Inside a reception robot's body stands a welded frame, and this is one of its two rear posts. It runs from the top of a foot plate to the underside of a shoulder plate, 885 mm higher, and is welded to both. Rails of 20 mm square section meet it from the front and from the inner side, centred 157 and 747 mm above the foot plate. On one of the two, a 4 mm lead is tied between the rails. If someone pushes the robot until it tips, about 25 N crosses the post sideways, with some 450 N along it. The frame is coated after welding and stays indoors. The robot is built 150 times a year, with two of these posts in each.

A straight post between two plates needs no more than a length of tube: 20 x 20 x 1.5 mm mild steel, sawn square to 885 mm. The 20 mm section matches the rails, so the joints come flush and are easy to weld.

Strength is not what sets the wall. Between the rails 570 mm is free, so the sideways load bends the post with 25 x 285 = 7,100 N mm. With a section modulus of about 600 mm³ that is 12 MPa, and the load along the post adds 4. The 1.5 mm wall is there to be welded without burning through.

Welding closes both ends, so hot gas needs a way out. A 3 mm vent is drilled through one wall at half height. There it lies between the rails, close to where the bending moment passes through zero.

The model, in FreeCAD:

```python
"""Rear upright."""

import FreeCAD as App
import Part
from FreeCAD import Vector

Y = Vector(0, 1, 0)

BODY_Z = 255
BODY_T = 3
BODY_TOP = BODY_Z + BODY_T
TUBE, TUBE_WALL, TUBE_R, VENT, FOOT = 20, 1.5, 2.5, 3, (40, 264, 5)
FRAME_FOOT = BODY_TOP + FOOT[2]
FRAME_TOP = 1148


def rod(at, axis, d, length):
    """A cylinder from at along axis."""
    return Part.makeCylinder(d / 2, length, Vector(*at), axis)


def rounded_bar(size, r, length):
    """A square bar along z with rounded corners."""
    bar = Part.makeBox(size, size, length, Vector(-size / 2, -size / 2, 0))
    corners = [e for e in bar.Edges if abs(e.CenterOfMass.z - length / 2) < 1e-3]
    return bar.makeFillet(r, corners)


UPRIGHT_L = FRAME_TOP - FRAME_FOOT
length = UPRIGHT_L
vent = True

tube = rounded_bar(TUBE, TUBE_R, length).cut(
    rounded_bar(TUBE - 2 * TUBE_WALL, TUBE_R - TUBE_WALL, length)
)
if vent:
    tube = tube.cut(rod((0, TUBE / 2, length / 2), -Y, VENT, TUBE_WALL))

result = tube
Part.show(result)
```
